- Top cover of a delivery quadcopter's electronics body. It keeps out rain and dust and comes off for service.
- Datum: centre of the deck's top face, Z up.
- The deck has eight M3 threads, 3 mm deep, at (±128, ±72) and (±50, ±150). They take M3 x 20 button-head screws, 5.7 mm across the head, each on a rubber sealing washer 5.5 mm across and 1 mm thick.
- A soft seal stands round the body's rim from Z +0.5 to +6. Its free outer face has corners at (±59.4, ±171.5), (±142.4, ±88.5) and (±124.5, 0). The cover must press on that face all round.
- The four arms leave the body's corner faces through rubber collars, which stand 4.5 mm out of those faces and reach up to Z -2.5 and out to Y ±135. The cover must miss them.
- Electronics at the centre reach Z +26. Near Y ±110 they reach +18, near X ±80 up to +20.
- A satellite receiver underneath must see the sky.
- Folded rotors pass outside: stay within 215 mm of the centre in X and Y, and below Z +80.
- Years of sun and rain.
- 300 a year.

The receiver rules out metal and carbon, and the sun rules out plain ABS. I choose ASA. It is injection moulded, because the eight screw points need bosses that a formed sheet can't have.

The skirt is 2 mm thick with 2 degrees of draft. The top is 2.2 mm thick where it is level and thins to about 1.5 mm on its steepest flanks, still a usual wall for ASA. The skirt's inner face lies about 0.6 mm inside the seal's free outline, so it squeezes the seal sideways and needs no pull from the screws. The rim is level with the deck along the sides and dips 24 mm at both ends.

Each boss reaches down to the deck, so a tightened screw presses plastic on metal and doesn't bend the skin. The screw's seat is 16 mm above the deck, at the bottom of a recess that widens from 6.2 mm to 6.3 or 6.4 mm at the skin so that its core pin draws. The crown rises to 67 mm and clears the electronics and their wires.

CAD program (CadQuery, mm):

```python
"""Canopy. Z is measured from the ground under the aircraft: the deck's top face, the brief's datum, lies at Z = 513."""

import math
import cadquery as cq

CLEAR = {2: 2.4, 3: 3.4, 4: 4.5, 5: 5.5, 6: 6.6}
ARM_Z = 485
NOSE, CORNER, WAIST = (60, 173), (144, 89), (126, 0)
RIM_Z, NOSE_RIM_Z, DIP_Y = 513, 489, 138
CANOPY_WALL, CANOPY_DRAFT, CANOPY_EDGE = 2, 2, 4
CANOPY_ROWS = [(0, 580, 74, 563, 532), (45, 576, 78, 558, 532), (90, 563, 90, 545, 530), (122, 550, 102, 534, 523),
               (150, 536, 114, 523, 514), (180, 519, 126, 511, 503)]  # y, crown, crease x, crease z, shoulder
CANOPY_SCREWS, CANOPY_SEAT_Z, CANOPY_BOSS_D = [(128, 72), (50, 150)], 529, 9
TUB_Z = 448
PLATE_T = 3
CLAMP_H = 25
UPPER_Z = ARM_Z + CLAMP_H
DECK_Z = UPPER_Z + PLATE_T


def quad(x, y):
    return [(x, y), (-x, y), (-x, -y), (x, -y)]


def all_round(quarter):
    """A whole outline from the quarter that runs from +y to +x."""
    half = quarter + [(x, -y) for x, y in reversed(quarter) if y]
    return [p for p in half + [(-x, y) for x, y in reversed(half)] if p[0]][::-1]


def between(rows, x):
    """The row at x, on smooth curves through the rows."""
    k = max(i for i in range(len(rows) - 1) if rows[i][0] <= x)
    before, a, b, after = rows[max(k - 1, 0)], rows[k], rows[k + 1], rows[min(k + 2, len(rows) - 1)]
    h = b[0] - a[0]
    t = (x - a[0]) / h
    return [(1 + 2 * t) * (1 - t) ** 2 * q + t * (1 - t) ** 2 * h * (r - p) / (b[0] - before[0]) + t * t * (3 - 2 * t) * r
            + t * t * (t - 1) * h * (s - q) / (after[0] - a[0]) for p, q, r, s in zip(before, a, b, after)]


CANOPY_HOLES = [p for screw in CANOPY_SCREWS for p in quad(*screw)]


def plan(inset):
    """The body's plan, set in from the canopy's rim."""
    slope = (CORNER[0] - WAIST[0]) / CORNER[1]
    end, diagonal, waist = NOSE[1] - inset, sum(CORNER) - inset * math.sqrt(2), WAIST[0] - inset * math.hypot(1, slope)
    y = (diagonal - waist) / (1 + slope)
    return all_round([(diagonal - end, end), (diagonal - y, y), (waist, 0)])


def plan_wire(z, inset):
    face = cq.Face.makeFromWires(cq.Wire.makePolygon([cq.Vector(x, y, 0) for x, y in plan(inset)], close=True))
    face = face.fillet2D(max(9 - inset, 2), [v for v in face.Vertices() if abs(v.Y) > 1])
    face = face.fillet2D(9 + inset, [v for v in face.Vertices() if abs(v.Y) < 1])
    return face.outerWire().moved(cq.Location((0, 0, z)))


def canopy_section(y, drop):
    """Across the canopy: crown, crease, hollow flank and shoulder."""
    _, crown, x, crease, shoulder = between([(-CANOPY_ROWS[1][0], *CANOPY_ROWS[1][1:]), *CANOPY_ROWS], abs(y))
    rise, flank = crown - crease, crease - shoulder
    side = [(0.4 * x, crown - 0.14 * rise), (0.8 * x, crown - 0.58 * rise), (x - 6, crown - 0.8 * rise), (x + 2, crease - 0.05 * flank),
            (x + 12, crease - 0.38 * flank), (x + 28, crease - 0.82 * flank), (x + 48, shoulder), (x + 76, shoulder - 1)]
    points = [(-u, z - drop) for u, z in reversed(side)] + [(0, crown - drop)] + [(u, z - drop) for u, z in side]
    steps = (35, 70, 82, 90, 101, 118, 138, 166)
    return (
        cq.Workplane("XZ", origin=(0, y, 0))
        .spline(points, parameters=[*(-s for s in reversed(steps)), 0, *steps])
        .lineTo(points[-1][0], TUB_Z)
        .lineTo(points[0][0], TUB_Z)
        .close()
        .val()
    )


def canopy_body(inset):
    """The solid under the canopy's skin, or under a surface that far inside it."""
    taper, reach = math.tan(math.radians(CANOPY_DRAFT)), CANOPY_ROWS[-1][0]
    sides = cq.Solid.makeLoft(
        [plan_wire(z, inset + (z - RIM_Z) * taper) for z in (NOSE_RIM_Z - 10 - inset, CANOPY_ROWS[0][1] + 5)], True)
    top = cq.Solid.makeLoft([canopy_section(y, 1.1 * inset) for y in range(-reach, reach + 1, 30)])
    return (
        cq.Workplane(obj=sides)
        .intersect(cq.Workplane(obj=top))
        .faces(">Z")
        .edges()
        .fillet(CANOPY_EDGE - inset)
    )


def under_rim():
    """All that lies below the canopy's rim, which dips at both noses."""
    line = [(DIP_Y, RIM_Z), (NOSE[1] - 5, NOSE_RIM_Z), (300, NOSE_RIM_Z), (300, 400)]
    return (
        cq.Workplane("YZ")
        .polyline(line + [(-y, z) for y, z in reversed(line)])
        .close()
        .extrude(300, both=True)
    )


def canopy_screw_room():
    """The recess for a screw's head with the hole under it, from the seat."""
    profile = [(0, DECK_Z - CANOPY_SEAT_Z), (CLEAR[3], DECK_Z - CANOPY_SEAT_Z), (3.8, 0), (6.2, 0), (6.8, 15), (0, 15)]
    return (
        cq.Workplane("XZ")
        .polyline([(d / 2, z) for d, z in profile])
        .close()
        .revolve(360, (0, 0), (0, 1))
    )


def at_holes(shape, z):
    """The shape at each of the canopy's screws."""
    return (
        cq.Workplane("XY", origin=(0, 0, z))
        .pushPoints(CANOPY_HOLES)
        .eachpoint(lambda loc: shape.moved(loc), True)
    )


# bosses down to the deck
boss = cq.Solid.makeCone(CANOPY_BOSS_D / 2 - 0.5, CANOPY_BOSS_D / 2 + 1, 35)
room = canopy_body(CANOPY_WALL).cut(at_holes(boss, DECK_Z))

screw_room = canopy_screw_room().val()
result = (
    canopy_body(0)
    .cut(room)
    .cut(under_rim())
    .cut(at_holes(screw_room, CANOPY_SEAT_Z))
)
```
